A spraying drone stands on two equal leg frames, one ahead of the other. Design one. Datum: the ground at the centreline, z up, x sideways.

- Clamps under the body grip a 16 mm round at x = ±130, z = 358. Each is 18 mm long.
- Skids, 16 mm round, run fore and aft at x = ±298, z = 17.5. Joints there grip a 16 mm leg, which stops 8.2 mm from the skid's axis, with an M3 screw 18 mm up the leg.
- Side rails join the leg at x = ±266.3, z = 128, also by an M3 screw. Both screws lie in the frame's plane, square to the leg.
- A tank between the legs reaches x = ±165 and z = 326.
- The drone lands at 35 kg with a 3 g shock, level, on four feet.
- Mud, wet crops and chemical splashes.
- 400 a year.

Each foot takes 35 x 9.81 x 3 / 4 = 258 N. The clamp's outer edge is at x = 139, so the lever is 159 mm and the moment 41 N m, if nothing else ties the legs.

A 16 x 1.5 mm tube has a section modulus of 227 mm³, which gives 181 MPa against about 276 MPa at yield for 6061-T6. A 1 mm wall would reach 246 MPa, too close once the bend has thinned it.

One bent tube makes both legs and the top, with no weld to soften the metal. The leg's two fixed points set its lean at 16°. I bend to a 64 mm radius on the centreline, four times the diameter. The bend starts at x = 152, so the clamp grips straight tube, and it passes well clear of the tank's shoulder.

The 3.2 mm cross holes are drilled after bending, where they can be measured from the finished shape.

The model, in FreeCAD:

```python
"""Hoop."""

import FreeCAD as App
import Part
from FreeCAD import Vector
from math import cos, radians, sin, tan

GEAR_D = 16
GEAR_WALL = 1.5
SKID_X = 298
SLEEVE_OD = 35
SKID_Z = SLEEVE_OD / 2
HOOP_Z = 358
HOOP_BEND = 64
LEG_LEAN = 16
RAIL_UP = 115
TEE_SCREW = 18
BUTT = GEAR_D / 2 + 0.2  # where a branch tube ends, from the axis of the run


def bar(start, end, d):
    """A cylinder from point to point: a hole, a boss or a passage."""
    way = end - start
    return Part.makeCylinder(d / 2, way.Length, start, way)


LEG_WAY = Vector(-sin(radians(LEG_LEAN)), 0, cos(radians(LEG_LEAN)))  # up the right leg
LEG_ACROSS = Vector(LEG_WAY.z, 0, -LEG_WAY.x)
LEG_FOOT = Vector(SKID_X, 0, SKID_Z)
LEG_L = (HOOP_Z - SKID_Z) / LEG_WAY.z


def other_side(point):
    return Vector(-point.x, point.y, point.z)


HOOP_HOLES = [(side(LEG_FOOT + LEG_WAY * up), side(LEG_ACROSS)) for side in (Vector, other_side) for up in (TEE_SCREW, RAIL_UP)]


def make_hoop():
    foot, knee = LEG_FOOT + LEG_WAY * BUTT, LEG_FOOT + LEG_WAY * LEG_L

    # the bend leaves the leg and meets the top at the same distance from the knee
    setback = HOOP_BEND * tan(radians(90 - LEG_LEAN) / 2)
    bend_start = knee - LEG_WAY * setback
    bend_end = knee - Vector(setback, 0, 0)
    bend_centre = bend_end - Vector(0, 0, HOOP_BEND)
    half_way = radians((90 + LEG_LEAN) / 2)
    bend_mid = bend_centre + Vector(cos(half_way), 0, sin(half_way)) * HOOP_BEND

    path = Part.Wire([
        Part.LineSegment(foot, bend_start).toShape(),
        Part.Arc(bend_start, bend_mid, bend_end).toShape(),
        Part.LineSegment(bend_end, other_side(bend_end)).toShape(),
        Part.Arc(other_side(bend_end), other_side(bend_mid), other_side(bend_start)).toShape(),
        Part.LineSegment(other_side(bend_start), other_side(foot)).toShape(),
    ])

    def sweep(radius):
        profile = Part.Wire([Part.makeCircle(radius, foot, LEG_WAY)])
        return path.makePipeShell([profile], True, False)

    piece = sweep(GEAR_D / 2).cut(sweep(GEAR_D / 2 - GEAR_WALL))
    for at, way in HOOP_HOLES:
        piece = piece.cut(bar(at + way * GEAR_D, at - way * GEAR_D, 3.2))
    return piece


result = make_hoop()
Part.show(result)
```
